- Job: hold the 40 magnets of an outer-rotor wheel motor in pitch, and close their magnetic circuit behind them.
- Outside it is an aluminium housing with a Ø111 bore. A ledge stops the ring at one end; the cover's spigot stands 22.3 mm from that ledge.
- Magnets: arcs 8° wide, 22 mm long, inner radius 50.5, outer radius 52.95, at 9° pitch with poles alternating. They're glued in from the cover's end.
- It turns at up to 1,700 rpm and passes on 13 N m.
- The housing may warm from 20 to 90 °C. The space is sealed and dry, apart from condensation.
- Yearly need: 1,000.

Flux has to pass from each magnet to its neighbours, so the ring is magnetic: mild steel, turned from tube and plated. Half a magnet is 3.5 mm wide; at about 1 T, the 2.5 mm of steel behind it carries 3.5 × 1/2.5 = 1.4 T, short of saturation.

Forty broached seats leave ribs 0.5 mm high and about 0.8 mm wide. They set the pitch without a gluing jig, and stay well below the magnets' faces, so they shunt little flux. Each seat is 0.1 mm wider than its magnet, for glue. The bore is bevelled at the cover's end, where the magnets enter.

The outside is Ø111.09, a shrink fit of 0.09 mm. Aluminium outgrows steel by about 111 × 11×10⁻⁶ × 70 = 0.085 mm at 90 °C, so the fit can't carry the torque alone, and retaining compound goes in with it. Both outer edges are chamfered 0.5 mm for entry.

CAD program (build123d, mm):

```python
"""Rotor ring, about the axis z: z = 0 at half its length, the ledge at z = -11, the cover toward +z."""

from math import cos, pi, radians, sin
from build123d import *

GLUE_PLAY = 0.1
SHRINK_FIT = 0.09  # steel ring in the aluminium shell; bonded too, as the fit is gone at 90 C
LEAD_IN = 0.5
EDGE_BREAK = 0.3
POLES = 40
MAGNET_L = 22
MAGNET_ANGLE = 8
RING_D = 111
RING_BORE = 106  # over the magnets' seats
RING_RIB = 0.5  # height of the ribs that set the magnets' pitch
RING_L = MAGNET_L
SEAT_ANGLE = MAGNET_ANGLE + GLUE_PLAY / RING_BORE * 360 / pi  # of one magnet's seat


def polar(r, angle):
    return r * cos(radians(angle)), r * sin(radians(angle))


def half_section(points):
    """A closed outline of (radius, z), to be revolved."""
    with BuildSketch(Plane.XZ) as section:
        Polygon(*points, align=None)
    return section.sketch


outer, seats, end = (RING_D + SHRINK_FIT) / 2, RING_BORE / 2, RING_L / 2
ribs = seats - RING_RIB
with BuildPart() as ring:
    revolve(half_section([(ribs, -end), (outer - LEAD_IN, -end), (outer, -end + LEAD_IN), (outer, end - LEAD_IN), (outer - LEAD_IN, end), (seats + EDGE_BREAK, end),
                          (ribs, end - RING_RIB - EDGE_BREAK)]), Axis.Z)
    # A seat for each magnet
    with BuildSketch():
        with PolarLocations(0, POLES):
            Polygon((0, 0), polar(outer, -SEAT_ANGLE / 2), polar(outer, SEAT_ANGLE / 2), align=None)
        Circle(ribs)
        Circle(seats, mode=Mode.INTERSECT)
    extrude(amount=end, both=True, mode=Mode.SUBTRACT)

result = ring.part
```
